The movement of a dial indicator hangs on this plate, which closes the front of the case. Datum: dial centre, x right, y up, seen from the front.

- Case: recess 49.5 mm across and 0.9 mm deep, with a ledge inward to 41 mm. M1.6 threads at (±22.2, 0).
- Front pivots, 0.792 mm, oiled: (0, 0), (−3.32, 10.43), (−4.51, −10.63).
- Pillars behind, 2.485 mm pegs, riveted flush in front: (−16.5, ±5), (−12.5, 0), (14, 0), (14, ±8).
- Spring post, 2.03 mm peg: (8.13, −10.55).
- A flat dial lies on the front, held by M1.6 screws at (0, ±18.5).

At assembly the pivot at (−3.32, 10.43) must shift about 0.3 mm sideways to set a rack's mesh. A 2 mm pin must reach the wheel on the third pivot, 5.4 mm from its axis. Fitting the long hand pushes the movement rearward with 45 N. 20,000 a year.

A flat brass disc does all of this, and brass is a good bearing for steel pivots. It is pierced and blanked from 1.5 mm C260. The pivot holes are too small to pierce in this sheet, so they and the pillar holes are then drilled and reamed in one jig, so their spacing doesn't depend on several set-ups.

At 49.45 mm it turns in the recess with 0.05 mm of play. The two case screws pass through slots 3.2 mm long and 1.8 mm wide, which allow ±0.8 mm at the screws. That moves the rack's pinion about 0.38 mm each way.

Each 0.8 mm pivot hole bears over 0.7 mm; the rest is a countersink that holds oil. Pillar holes are 2.5 mm, countersunk to 3.5 mm, so the rivets finish flush under the dial. The holes for the dial screws are tapped M1.6 right through the 1.5 mm sheet; the program draws them at the thread's full 1.6 mm.

Two 2 mm holes, opposite each other about the centre, take a pin wrench. One of them lies over the wheel's opening, so a long pin holds the wheel while the plate is swung.

CAD program (CadQuery, mm):

```python
"""Main plate."""

from math import cos, radians, sin, sqrt
import cadquery as cq

RECESS_D = 49.5
SCREW_M = 1.6
SCREW_HOLE = 1.8
GUIDE_BORE = 4
MODULE = 0.3
RACK_TEETH, DRIVE_TEETH, CENTRE_TEETH, TAKE_UP_TEETH = 10, 66, 7, 70
SHIFT = 0.4
RACK_LINE = GUIDE_BORE / 2 - MODULE
WINDOW_R = 5.4
PIVOT_HOLE = 0.8
BEARING_L = 0.7
PINION_X = -RACK_LINE - MODULE * (RACK_TEETH / 2 + SHIFT)
PINION_AT = (PINION_X, sqrt((MODULE * (DRIVE_TEETH + CENTRE_TEETH) / 2)**2 - PINION_X**2))
COUNTER_ANGLE, COUNTER_OUT = 247, MODULE * (TAKE_UP_TEETH + CENTRE_TEETH) / 2
COUNTER_AT = (COUNTER_OUT * cos(radians(COUNTER_ANGLE)), COUNTER_OUT * sin(radians(COUNTER_ANGLE)))
PLATE_D = RECESS_D - 0.05
PLATE_T = 1.5
PLATE_SCREW_R = 22.2
SLOT_L = 3.2
WRENCH_HOLE = 2                                           # a pin wrench swings the plate; its long pin holds the wound wheel by a window
WRENCH_AT = [(side * (COUNTER_AT[0] - WINDOW_R), side * COUNTER_AT[1]) for side in (1, -1)]
PILLAR_HOLE = 2.5
PILLAR_SINK = 3.5
WHEEL_PILLARS = [(-16.5, 5), (-16.5, -5)]
CENTRE_PILLARS = [(14, 0), (-12.5, 0)]
GUIDE_PILLARS = [(14, 8), (14, -8)]
POST_HOLE = 2
NECK_D = 1.2
HAIR_T = 0.1
HAIR_PITCH = 0.7
HAIR_HALVES = 17
TAIL_R = 20
TAIL_ARC = 40
HAIR_TURN = 80
COLLET_SEAT = 3.6
HAIR_RADII = [(COLLET_SEAT + HAIR_T + k * HAIR_PITCH) / 2 for k in range(HAIR_HALVES)]
HOOK_R = (NECK_D + HAIR_T) / 2
HOOK_AT = tuple((HAIR_RADII[-1] - TAIL_R) * f(radians(HAIR_TURN))
                + (TAIL_R - HOOK_R) * f(radians(HAIR_TURN - TAIL_ARC)) for f in (cos, sin))
POST_AT = (COUNTER_AT[0] + HOOK_AT[0], COUNTER_AT[1] + HOOK_AT[1])
DIAL_SCREWS = [(0, 18.5), (0, -18.5)]


def oil_sink(t):
    """The diameter of a pivot hole's countersink, in sheet of this thickness."""
    return round(PIVOT_HOLE + 2 * (t - BEARING_L), 1)


result = (
    cq.Workplane("XY")
    .circle(PLATE_D / 2)
    .extrude(PLATE_T)
    .faces(">Z").workplane()
    .pushPoints([POST_AT]).hole(POST_HOLE)
    .pushPoints(WRENCH_AT).hole(WRENCH_HOLE)
    .pushPoints(DIAL_SCREWS).hole(SCREW_M)
    .pushPoints([(PLATE_SCREW_R, 0), (-PLATE_SCREW_R, 0)])    # the plate swings in these slots to set the rack's mesh
    .slot2D(SLOT_L, SCREW_HOLE, 90).cutThruAll()
    .pushPoints([(0, 0), PINION_AT, COUNTER_AT])
    .cskHole(PIVOT_HOLE, oil_sink(PLATE_T), 90)
    .pushPoints(WHEEL_PILLARS + CENTRE_PILLARS + GUIDE_PILLARS)
    .cskHole(PILLAR_HOLE, PILLAR_SINK, 90)
)
```
